- Job: one of two feet that carry the 3.2 m bed of a woodworking machine on a workshop floor.
- Datum: the floor, and the point under the middle of the bed's seat; x along the bed, y toward the operator.
- The bed's seat is a flat pad, 350 along x by 188 along y, 214 mm above the floor. It has four 17.5 mm holes at x ±125, y ±48. M16 bolts come down through them and reach 24 mm below the seat.
- Load: 6.5 kN down. Drawn-back tables add a tipping moment of 570 N·m toward the operator.
- The concrete is uneven. The fitter must be able to level the machine, take twist out of the bed, and anchor it, all from the operator's side.
- Dust and chips; no water.
- 120 a year.

The foot must be wide at the floor and narrow under the bed, so I cast it in grey iron from a foam pattern, as a shell with 9 mm walls, open underneath. Its sides curve in from 680 mm to 194 at the seat.

The sole is 384 x 720 mm and stands on four 65 mm corner pads, 4 mm proud, so underneath only these need milling. With the pads' middles 327 mm from the centre, 6.5 kN resists tipping with 2.1 kN·m, over three times the load.

Bosses 32 mm deep under the top take the M16 threads; 24 mm of engagement is one and a half diameters. On the operator's side a heel extends 45 mm beyond the sole. It has two M16 threads for levelling screws, 320 mm apart, and a 17.5 mm anchor hole between them, all clear of the shell. These screws lift the operator's side only. Where the concrete is low under the far pads, or lower under one foot than the other, they alone cannot level the machine, and the whole difference would stay. So before the machine is set down, while the floor is still open from the operator's side, the fitter lays steel shims, 65 mm square, where the far pads of both feet will stand, up to the height of the highest spot under any pad. The screws then do the rest. The shims are picked to suit the floor, so the model below has only the casting. A 120 mm hole in the top lets the sand out and a sling through.

CAD program (build123d, mm):

```python
"""Pedestal."""

import math
from functools import cache
from typing import NamedTuple
from build123d import *

CLEAR = {4: 4.5, 5: 5.5, 6: 6.6, 8: 9, 10: 11, 12: 13.5, 16: 17.5}  # ISO 273 clearance holes
PITCH = {4: 0.7, 5: 0.8, 6: 1, 8: 1.25, 10: 1.5, 12: 1.75, 16: 2}  # ISO 261 coarse threads
DRILL_POINT = 140
BED_W = 200
BOLT_BOSS_D = 40
PEDESTAL_H = 214
PEDESTAL_W = 350
PEDESTAL_L = 680
PEDESTAL_SKIRT, PEDESTAL_FLARE = 82, (205, 118)  # upright part; a point on the hollow curve above it
PEDESTAL_WALL, PEDESTAL_BOSS_H = 9, 32
SOLE_W, SOLE_L, SOLE_T, SOLE_PAD, SOLE_RELIEF = 384, 720, 26, 65, 4  # the two far pads stand on steel shims, laid first
PEDESTAL_BOLTS = [(x, y) for x in (-125, 125) for y in (-48, 48)]
HEEL_L, HEEL_HOLE_Y, LEVELLING_X = 45, 382, 160  # on the operator's side of the sole, with two levelling screws and a hole for an M16 floor anchor
X, Y, Z = Vector(1, 0, 0), Vector(0, 1, 0), Vector(0, 0, 1)
STANDING = (Align.CENTER, Align.CENTER, Align.MIN)


def about(width, middle=0):
    return middle - width / 2, middle + width / 2


def outline(plane, points):
    """A closed polygon on a plane; a third number rounds that corner."""
    with BuildSketch(plane) as sketch:
        with BuildLine():
            Polyline(*[p[:2] for p in points], close=True)
        make_face()
        for u, v, radius in (p for p in points if len(p) == 3):
            fillet(sketch.vertices().sort_by_distance((u, v, 0))[0], radius)
    return sketch.sketch


def across(axis, level):
    """The plane square to an axis, whose points are (y, z), (x, z) or (x, y)."""
    return {X: Plane.YZ.offset(level), Y: Plane.XZ.offset(-level), Z: Plane.XY.offset(level)}[axis]


def prism(axis, span, points, mode=Mode.ADD, draft=0):
    """An outline extruded over a span of an axis."""
    extrude(outline(across(axis, span[0]), points), abs(span[1] - span[0]), dir=axis * math.copysign(1, span[1] - span[0]), taper=draft, mode=mode)


def turned(points, mode=Mode.ADD):
    """A profile of (diameter, z) points revolved about z."""
    revolve(outline(Plane.XZ, [(p[0] / 2, *p[1:]) for p in points]), Axis.Z, mode=mode)


def slab(x, y, z, mode=Mode.ADD):
    with Locations((min(x), min(y), min(z))):
        Box(abs(x[1] - x[0]), abs(y[1] - y[0]), abs(z[1] - z[0]), align=Align.MIN, mode=mode)


def corners(u, v, radius):
    return [(u[0], v[0], radius), (u[1], v[0], radius), (u[1], v[1], radius), (u[0], v[1], radius)]


def bosses(places, way, d, length, mode=Mode.ADD):
    with Locations(*[Plane(p, z_dir=way).location for p in places]):
        Cylinder(d / 2, length, align=STANDING, mode=mode)


def holes(places, way, d, depth):
    bosses(places, way, d, depth, Mode.SUBTRACT)


class Holes(NamedTuple):
    """Like holes: the middles of their mouths, the way into the metal, and their finished diameter and depth."""

    kind: str  # drilled, tapped or reamed; with a flat floor, sunk or (as a fit) bored
    places: list
    way: Vector
    d: float
    depth: float
    blind: bool = False
    pitch: float = 0
    point: float = DRILL_POINT
    lead: float = 0  # chamfer at the mouth

    def pilot(self):
        """Diameter, full depth and length of point of the drill that starts the hole."""
        under, past = {"tapped": (self.pitch, 2 * self.pitch), "reamed": (0.2, 2)}.get(self.kind, (0, 0))
        d = round(self.d - under, 1)
        return d, self.depth + past * self.blind, d / 2 / math.tan(math.radians(self.point / 2))


def clearance(places, way, screw, depth):
    return Holes("drilled", places, way, CLEAR[screw], depth)


def tapped(places, way, d, depth, blind=False, pitch=None, point=DRILL_POINT):
    return Holes("tapped", places, way, d, depth, blind, pitch or PITCH[d], point)


def drill(table):
    for row in table.values():
        d, depth, point = row.pilot()
        floor = [(d, row.depth), (d, depth), (0, depth + point)] if row.blind else [(0, row.depth)]
        with BuildPart(mode=Mode.PRIVATE) as hole:
            turned(list(dict.fromkeys([(0, 0), (row.d + 2 * row.lead, 0), (row.d, row.lead), (row.d, row.depth), *floor])))
        with Locations(*[Plane(p, z_dir=row.way).location for p in row.places]):
            add(hole.part, mode=Mode.SUBTRACT)


def pedestal_profile(wall):
    half, top = PEDESTAL_L / 2 - wall, BED_W / 2 - 3 - wall / 2
    with BuildSketch(Plane.YZ) as profile:
        with BuildLine():
            Polyline((0, SOLE_RELIEF - wall), (half, SOLE_RELIEF - wall), (half, PEDESTAL_SKIRT - wall))
            ThreePointArc((half, PEDESTAL_SKIRT - wall), (PEDESTAL_FLARE[0] - wall / 2, PEDESTAL_FLARE[1] - wall), (top, PEDESTAL_H - wall))
            Line((top, PEDESTAL_H - wall), (0, PEDESTAL_H - wall))
            mirror(about=Plane.YZ)
        make_face()
    return profile.sketch


PEDESTAL_HOLES = {
    "bed bolts": tapped([(x, y, PEDESTAL_H) for x, y in PEDESTAL_BOLTS], -Z, 16, PEDESTAL_BOSS_H),
    "levelling screws": tapped([(x, HEEL_HOLE_Y, SOLE_T) for x in about(2 * LEVELLING_X)], -Z, 16, SOLE_T - SOLE_RELIEF),
    "floor anchor": clearance([(0, HEEL_HOLE_Y, SOLE_T)], -Z, 16, SOLE_T - SOLE_RELIEF),
}


@cache
def pedestal_casting():
    with BuildPart() as casting:
        extrude(pedestal_profile(0), PEDESTAL_W / 2, both=True)
        fillet(casting.edges().filter_by(lambda e: SOLE_T < e.center().Z < PEDESTAL_H - 1), 6)
        prism(Z, (0, SOLE_T), corners(about(SOLE_W), about(SOLE_L), 10))
        fillet(casting.faces().filter_by(Plane.XY).filter_by_position(Axis.Z, SOLE_T - 1, SOLE_T + 1)[0].outer_wire().edges(), 6)
        slab(about(SOLE_W - 2 * SOLE_PAD), about(SOLE_L), (0, SOLE_RELIEF), Mode.SUBTRACT)
        slab(about(SOLE_W), about(SOLE_L - 2 * SOLE_PAD), (0, SOLE_RELIEF), Mode.SUBTRACT)
        prism(Z, (SOLE_RELIEF, SOLE_T), corners(about(2 * LEVELLING_X + HEEL_L), (PEDESTAL_L / 2, SOLE_L / 2 + HEEL_L), 10))
        with BuildPart(mode=Mode.SUBTRACT) as room:
            extrude(pedestal_profile(PEDESTAL_WALL), PEDESTAL_W / 2 - PEDESTAL_WALL, both=True)
            fillet(room.edges().filter_by(lambda e: SOLE_T < e.center().Z < PEDESTAL_H - PEDESTAL_WALL - 1), 4)
        bosses(PEDESTAL_HOLES["bed bolts"].places, -Z, BOLT_BOSS_D, PEDESTAL_BOSS_H)
        holes([(0, 0, PEDESTAL_H)], -Z, 120, PEDESTAL_WALL)  # sand and sling hole
    return casting.part


@cache
def make_pedestal():
    with BuildPart() as pedestal:
        add(pedestal_casting())
        drill(PEDESTAL_HOLES)
    return pedestal.part


result = make_pedestal()
```
